In a wristwatch train, this wheel drives the seconds arbor at 7.5 times its own speed. It sits on a steel pinion with a 0.62 mm seat and a 1.0 mm shoulder. Take the shoulder face as zero and measure along the seat, which is 0.30 mm long.

The driven pinion has 8 leaves, 3.70 mm from this axis, and they reach from -0.16 to 0.60. A bridge lies at -0.20 and another wheel at 0.60. An arbor of 0.8 mm diameter stands 4.00 mm away.

Design for 0.18 N mm on this wheel. The whole train stops and starts six times a second, so anything that turns costs energy. It runs dry at the teeth in a closed case. We need 500,000 a year.

A ratio of 7.5 on 8 leaves means 60 teeth, and the 3.70 mm centres then set the module at 2 x 3.7/68 = 0.109. The tips come to 6.82 mm across, which clears the neighbouring arbor by 0.19 mm.

At the pitch circle the load is only 0.18/3.26 = 0.055 N, so strength decides little and inertia decides more. I take 0.15 mm brass strip, which runs well against steel leaves, and cut the web away to four spokes 0.45 mm wide. The rim left under the teeth is about 0.5 mm.

The wheel is blanked with its teeth and spokes in one go, and the 0.60 mm bore is then reamed for a 0.02 mm press on the seat. Against the shoulder it fills 0 to 0.15, well inside the length of the leaves.

CAD program (FreeCAD, mm):

```python
"""Third wheel. The pinion's shoulder face lies at Z = -2.7, and the seat runs from it toward -Z."""

from math import atan2, cos, degrees, hypot, radians, sin
import FreeCAD as App
import Part
from FreeCAD import Vector

CENTRE = Vector(0, 0, 0)


def polar(r, angle, about=CENTRE):
    return about + Vector(r * cos(radians(angle)), r * sin(radians(angle)), 0)


DRIVING = (1.5, 1.35, 1.55)


def tip(g):
    return g[0] * (g[1] / 2 + g[2][1])


THIRD_TEETH = (3.7 / 34, 60, DRIVING)
WHEEL_BORE = 0.6
THIRD_WHEEL = (-2.85, -2.7)


def gear(g):
    """Watch gearing: radial flanks under the pitch circle and ogival tips; a tooth lies on +x."""
    m, z, (thick, _, dedendum) = g
    r, root, half = m * z / 2, m * (z / 2 - dedendum), degrees(thick / z)

    # Midpoint of the ogive arc, which leaves the flank radially and ends at the tip
    shoulder = polar(r, half)
    dx, dy = tip(g) - shoulder.x, -shoulder.y
    lean = half - degrees(atan2(dy, dx))
    mid = polar(hypot(dx, dy) / 2 / cos(radians(lean / 2)), half - lean / 2, shoulder)
    mid_r, mid_a = hypot(mid.x, mid.y), degrees(atan2(mid.y, mid.x))

    outline = []
    for k in range(z):
        a = k * 360 / z
        outline += [
            Part.LineSegment(polar(root, a - half), polar(r, a - half)),
            Part.Arc(polar(r, a - half), polar(mid_r, a - mid_a), polar(tip(g), a)),
            Part.Arc(polar(tip(g), a), polar(mid_r, a + mid_a), polar(r, a + half)),
            Part.LineSegment(polar(r, a + half), polar(root, a + half)),
            Part.Arc(
                polar(root, a + half),
                polar(root, a + 180 / z),
                polar(root, a + 360 / z - half),
            ),
        ]
    return Part.Face(Part.Wire([curve.toShape() for curve in outline]))


span = THIRD_WHEEL
hole = WHEEL_BORE
width, r = 0.45, 2.6  # spokes
thickness = span[1] - span[0]

base = Vector(0, 0, span[0])
rim = gear(THIRD_TEETH).translated(base).extrude(Vector(0, 0, thickness))
rim = rim.cut(Part.makeCylinder(r, thickness, base))
hub = Part.makeCylinder(hole / 2 + width, thickness, base)

# Two crossing bars make the four spokes; their ends run into the rim
length = 2 * r + width
bar_x = Part.makeBox(length, width, thickness, base - Vector(length / 2, width / 2, 0))
bar_y = Part.makeBox(width, length, thickness, base - Vector(width / 2, length / 2, 0))

result = (
    hub.multiFuse([bar_x, bar_y, rim])
    .cut(Part.makeCylinder(hole / 2, thickness, base))
    .removeSplitter()
)
Part.show(result)
```
